The deck of a quadcopter carries its battery and load, 3 kg in all, which press with up to 82 N over a 60 mm length centred at y = 2. Places are from the aircraft's centre, y towards the tail. The deck rests on posts with M3 screws at (±14.5, -75), (±14.5, -33), (±16.5, 37) and (±11, 95). Two 20 mm straps pass through it at y = -16 and 19. Two upright camera plates, 2.5 mm thick with inner faces at x = ±9.5, locate in it by 6 mm tabs at y = -63 and -47. Between them a 17.4 mm lens tilts up to 40° about an axis at y = -65, 16.5 mm below the deck; its rim lies 18.5 mm forward of the axis. Two 4.4 mm battery leads rise at the middle of the tail. It should be light. 2,000 a year.

Between the middle posts the deck is a beam of 70 mm span. At 44 mm wide and 2 mm thick, 82 N puts about 30 MPa into it beside the strap slots, which phenolic laminate bears easily at half the weight of aluminium. Routing from sheet cuts the outline and slots together.

The strap slots are 24 x 2.6 mm. The camera plates' slots hold each tab by its ends and inner flank with 0.06 mm of play; 0.2 mm more on the outer flank admits thick sheet. Their corners are relieved, since a round cutter can't leave them square.

At 40° the top of the lens stands 2 mm above the deck's underside, so the nose is notched from y = -50 forwards. A second notch at the tail lets the battery leads out. Where little load passes, the deck narrows and has a tapered window. Behind that are holes for a spare antenna jack. They fit the aircraft's SMA jack: its two M2 screws are 12.2 mm apart, so their holes are at x = ±6.1; at ±7.2 each would miss its screw by 1.1 mm. The middle hole is 6.5 mm, which lets through the plug on the jack's lead; at 8.4 mm it would be wider than the jack's 7 mm flange. The flange lies on top of the deck, because with the jack put in from below, the screw heads would stop the antenna's nut.

CAD program (FreeCAD, mm):

```python
"""Top plate."""

import math

import FreeCAD as App
import Part
from FreeCAD import Vector

M3_CLEAR = 3.2
M2_CLEAR = 2.2
TOP_T = 2
STANDOFFS = [(14.5, -75), (14.5, -33), (16.5, 37), (11, 95)]
STRAP_SLOT_X, STRAP_SLOT_W, STRAP_SLOT_L, STRAP_SLOTS_Y = 18, 2.6, 24, (-16, 19)
CAMERA_W = 19
CAMERA_PLATE_T, TAB_L, TAB_PLAY, TABS_Y, RELIEF_R = 2.5, 6, 0.06, (-63, -47), 0.8
SHEET_PLAY = 0.2  # on the outer flank of each tab's slot, for a sheet that comes thick


def outline(corners):
    """A face through corners (x, y, radius)."""
    points = [Vector(x, y, 0) for x, y, r in corners]
    arcs = []
    for i, p in enumerate(points):
        r = corners[i][2]
        to_last = (points[i - 1] - p).normalize()
        to_next = (points[(i + 1) % len(points)] - p).normalize()
        half = to_last.getAngle(to_next) / 2
        tangent = r / math.tan(half)
        middle = (to_last + to_next).normalize() * (r / math.sin(half) - r)
        arcs.append(Part.Arc(p + to_last * tangent, p + middle, p + to_next * tangent))
    edges = []
    for i, arc in enumerate(arcs):
        edges.append(Part.LineSegment(arcs[i - 1].EndPoint, arc.StartPoint).toShape())
        edges.append(arc.toShape())
    return Part.Face(Part.Wire(edges))


def both_sides(corners):
    """Corners at +x, continued by their mirror images."""
    return corners + [(-x, y, r) for x, y, r in reversed(corners) if x]


def pairs(places):
    return [(side * x, y) for x, y in places for side in (-1, 1)]


def tab_slots():
    """Slots for the camera plates' tabs, with a relief in each corner; their ends and inner flanks locate the plates."""
    width, length, inset = CAMERA_PLATE_T + TAB_PLAY + SHEET_PLAY, TAB_L + TAB_PLAY, 1.3 * RELIEF_R
    slots = []
    for x, y in pairs([((CAMERA_W + CAMERA_PLATE_T + SHEET_PLAY) / 2, y) for y in TABS_Y]):
        slot = Part.makeBox(width, length, TOP_T, Vector(x - width / 2, y - length / 2, 0))
        reliefs = [Part.makeCylinder(RELIEF_R, TOP_T, Vector(x - (width - inset) / 2, y + side * (length - inset) / 2, 0))
                   for side in (-1, 1)]
        reliefs += [relief.rotated(Vector(x, y, 0), Vector(0, 0, 1), 180) for relief in reliefs]
        slots.append(slot.multiFuse(reliefs).removeSplitter())
    return slots


def strap_slot(x, y):
    r, s = STRAP_SLOT_W / 2, (STRAP_SLOT_L - STRAP_SLOT_W) / 2
    a, b = Vector(x + r, y - s, 0), Vector(x + r, y + s, 0)
    c, d = Vector(x - r, y + s, 0), Vector(x - r, y - s, 0)
    wire = Part.Wire([
        Part.LineSegment(a, b).toShape(),
        Part.Arc(b, Vector(x, y + s + r, 0), c).toShape(),
        Part.LineSegment(c, d).toShape(),
        Part.Arc(d, Vector(x, y - s - r, 0), a).toShape(),
    ])
    return Part.Face(wire).extrude(Vector(0, 0, TOP_T))


def hole(x, y, diameter):
    return Part.makeCylinder(diameter / 2, TOP_T + 2, Vector(x, y, -1))


edge = [(8, -50, 2), (8, -69, 6), (11.5, -79, 3), (18, -79, 3.5), (18, -39, 4), (22, -32, 4), (22, 33, 4), (20.5, 40, 4), (18, 43, 4), (14.5, 79, 3),
        (16, 82, 3), (15, 99.5, 3.5), (7.5, 99.5, 3), (6, 89, 3)]
plate = outline(both_sides(edge)).extrude(Vector(0, 0, TOP_T))
cuts = [outline(both_sides([(8.5, 42, 2), (1.8, 74, 1.6)])).extrude(Vector(0, 0, TOP_T))]
cuts += tab_slots()
cuts += [strap_slot(x, y) for x, y in pairs([(STRAP_SLOT_X, y) for y in STRAP_SLOTS_Y])]
cuts += [hole(x, y, M3_CLEAR) for x, y in pairs(STANDOFFS)]
# Spare place for the SMA jack: its 7 mm wide flange lies on top, its screws are 12.2 mm apart
cuts.append(hole(0, 82, 6.5))
cuts += [hole(x, y, M2_CLEAR) for x, y in pairs([(6.1, 82)])]

result = plate.cut(cuts).removeSplitter()
Part.show(result)
```
